Current of 12 A has to pass from a glowing heating coil to a terminal outside the furnace's lining. Datum is the tube's axis at the middle of a heating zone. The coil, of 1.8 mm FeCrAl wire with a 17.4 mm bore, lies along the tube, 104.5 mm to one side and 20.8 mm below the axis, and ends 126 mm along. The terminal hole in the steel tray is 141 mm along, 20 mm to the same side, with the tray's outer face 211 mm down. M5 nuts and ceramic bushes clamp there, reaching 15 mm inside and 23 mm outside the 1 mm tray. In the fibre, 132 to 150 mm along is free for the lead. The coil's end may see 1200 °C, the terminal about 200 °C. 240 a year.

The lead is welded to FeCrAl and starts as hot as the coil, so it is made of the same alloy. It must stay cooler than the wire while carrying the same current. A 5 mm rod has 7.7 times the section, so it gives off about 11 W per metre against 86 W for the wire.

The rod starts with a leg that reaches 16 mm into the coil's bore and lies against its turns. It then drops, crosses 84 mm sideways inside the fibre, and drops again to the terminal. The sideways leg brings it from coil to hole and leaves no straight path for heat to shine out.

Three bends of 8 mm radius make the shape on a simple bending jig. The last 46 mm are threaded M5, enough for the nuts on both sides of the tray, and the rod ends 25 mm outside it.

The part in OpenSCAD (millimetres):

```openscad
// Coil tail. The origin lies on the tube's axis, 141 along from the middle of the zone, where the terminal hole is; z points up.

$fn = 96;

LINER = 1;
BOARD = 48;
HEATER_H = 162;
LINING_H = HEATER_H + BOARD;
TRAY_DEEP = LINING_H + LINER;
COIL_D = 21;
COIL_WIRE = 1.8;
COIL_L = 252;
COIL_CIRCLE = 213;
COILS = 8;  // in each bank
COIL_ANGLES = [for (k = [0 : COILS - 1]) (k + 0.5) * 180 / COILS];
COIL_SPOTS = [for (a = COIL_ANGLES) [COIL_CIRCLE / 2 * cos(a), -COIL_CIRCLE / 2 * sin(a)]];
COIL_BORE = COIL_D - 2 * COIL_WIRE;
COIL_GRIP = 16;
TAIL_D = 5;
TAIL_BEND = 8;
TAIL_X = 141;
TAIL_Y = 20;
TAIL_CRANK = 138;  // depth of the sideways leg under the tube's axis
TAIL_END = TRAY_DEEP + 25;
TAIL_SIDE = COIL_SPOTS[0][0];
TAIL_Z = COIL_SPOTS[0][1] - (COIL_BORE - TAIL_D) / 2;

// A tail's way in y and z, from its coil to its terminal.
function tail_corners(side) = [
    [side * TAIL_SIDE, TAIL_Z],
    [side * TAIL_SIDE, -TAIL_CRANK],
    [side * TAIL_Y, -TAIL_CRANK],
    [side * TAIL_Y, -TAIL_END]
];

function heading(from, to) = (to - from) / norm(to - from);

// Offset w from the rod's axis, carried through angle q of a bend from heading a to heading b.
function turned(w, a, b, q) = w + (w * b) * ((cos(q) - 1) * b - sin(q) * a);

// Rings of points around the rod, from corner k to its end.
function rod_rings(corners, radius, section, k = 1) =
    k == len(corners) - 1
    ? [[for (w = section) corners[k] + w]]
    : let (
        a = heading(corners[k - 1], corners[k]),
        b = heading(corners[k], corners[k + 1]),
        centre = corners[k] + radius * (b - a),
        steps = ceil($fn / 4)
    )
    concat(
        [for (i = [0 : steps])
            let (q = 90 * i / steps)
            [for (w = section) centre + radius * (sin(q) * a - cos(q) * b) + turned(w, a, b, q)]],
        rod_rings(corners, radius, [for (w = section) turned(w, a, b, 90)], k + 1)
    );

// Round rod with right-angled bends; its first leg runs along +x.
module bent_rod(d, radius, corners) {
    n = $fn;
    section = [for (j = [0 : n - 1]) d / 2 * [0, cos(360 * j / n), sin(360 * j / n)]];
    rings = concat([[for (w = section) corners[0] + w]], rod_rings(corners, radius, section));
    last = len(rings) - 1;

    polyhedron(
        points = [for (ring = rings) each ring],
        faces = concat(
            [[for (j = [0 : n - 1]) j]],
            [for (i = [0 : last - 1], j = [0 : n - 1])
                let (m = (j + 1) % n)
                each [
                    [i * n + j, (i + 1) * n + j, (i + 1) * n + m],
                    [i * n + j, (i + 1) * n + m, i * n + m]
                ]],
            [[for (j = [n - 1 : -1 : 0]) last * n + j]]
        ),
        convexity = 4
    );
}

side = 1;

bent_rod(TAIL_D, TAIL_BEND, concat(
    [[COIL_L / 2 - COIL_GRIP - TAIL_X, side * TAIL_SIDE, TAIL_Z]],
    [for (p = tail_corners(side)) [0, p[0], p[1]]]
));
```
